A light sheet-metal upright, 805 mm tall and about 9 kg, stands on top of a hammer carriage and can carry a small height receiver. It needs a foot on each side that bolts to the carriage. Design that foot.

Datum: midway between two tapped M12 holes in the carriage's side plate, which are 80 mm apart on a level line. "Forward" is along that line.

The upright is a channel of 4.76 mm mild steel. Its flange lies in the plane just outside the carriage's side plate. The flange's rear edge is upright, 77 mm forward, and its lower end is 35 mm above datum. The foot is to be welded to it, outer faces flush.

A round hammer head, 222 mm across and centred on the datum's upright line, begins 270 mm up; its axis is 100 mm inboard of your plate's inner face. Allow 1 kN fore and aft at 400 mm above the upright's lower end, for the hammer's shaking. 120 a year.

Flange and foot lie in the same plane, so I make the foot a flat plate of the same 4.76 thickness and butt-weld it to the flange's edge. Laser-cut S235 matches the upright and welds easily.

The shaking tips the upright fore and aft, so the weld should be tall and the base long. The plate follows the flange for 240, from its lower end upward, and slopes down to a point 103 behind the datum. That makes a triangle, stiff in the direction of the load.

The slope also keeps the plate out of the hammer head's way. In this plane the head reaches 48 fore and aft of its axis, and where it begins, 270 up, the plate has already narrowed to a point more than 70 forward.

Two 13.5 holes take the M12 bolts, their centres 22 above the plate's lower edge. The 1 kN acts 435 above the bolts. Shared by two feet it is about 218 Nm, or 2.7 kN on each bolt at 80 spacing, little for an M12.

The model, in FreeCAD:

```python
"""Upright gusset. X is forward and Y up; the datum between the two bolts lies at X 0, Y 3560."""

import FreeCAD as App
import Part
from FreeCAD import Vector

T5 = 4.76
CLEAR = {3: 3.4, 5: 5.5, 6: 6.6, 8: 9, 10: 11, 12: 13.5, 16: 17.5, 20: 22, 24: 25}  # clearance holes; tapped holes are drawn at the thread's size
CARRIAGE_Z1 = 3590
UPRIGHT_Y = 126
UPRIGHT_FLANGE = 54
UPRIGHT_BOLTS = [(y, 3560) for y in (-40, 40)]

UPRIGHT_WEB = UPRIGHT_Y + T5
UPRIGHT_FOOT = CARRIAGE_Z1 + 5

low, edge = UPRIGHT_BOLTS[0][1] - 22, UPRIGHT_WEB - UPRIGHT_FLANGE
corners = [(-62, low), (62, low), (95, UPRIGHT_FOOT), (edge, UPRIGHT_FOOT), (edge, 3835), (-103, UPRIGHT_FOOT)]
outline = Part.makePolygon([Vector(x, y, -T5 / 2) for x, y in corners + corners[:1]])
plate = Part.Face(outline).extrude(Vector(0, 0, T5))

holes = [Part.makeCylinder(CLEAR[12] / 2, T5 + 2, Vector(x, y, -T5 / 2 - 1)) for x, y in UPRIGHT_BOLTS]
plate = plate.cut(holes)

result = plate
Part.show(result)
```
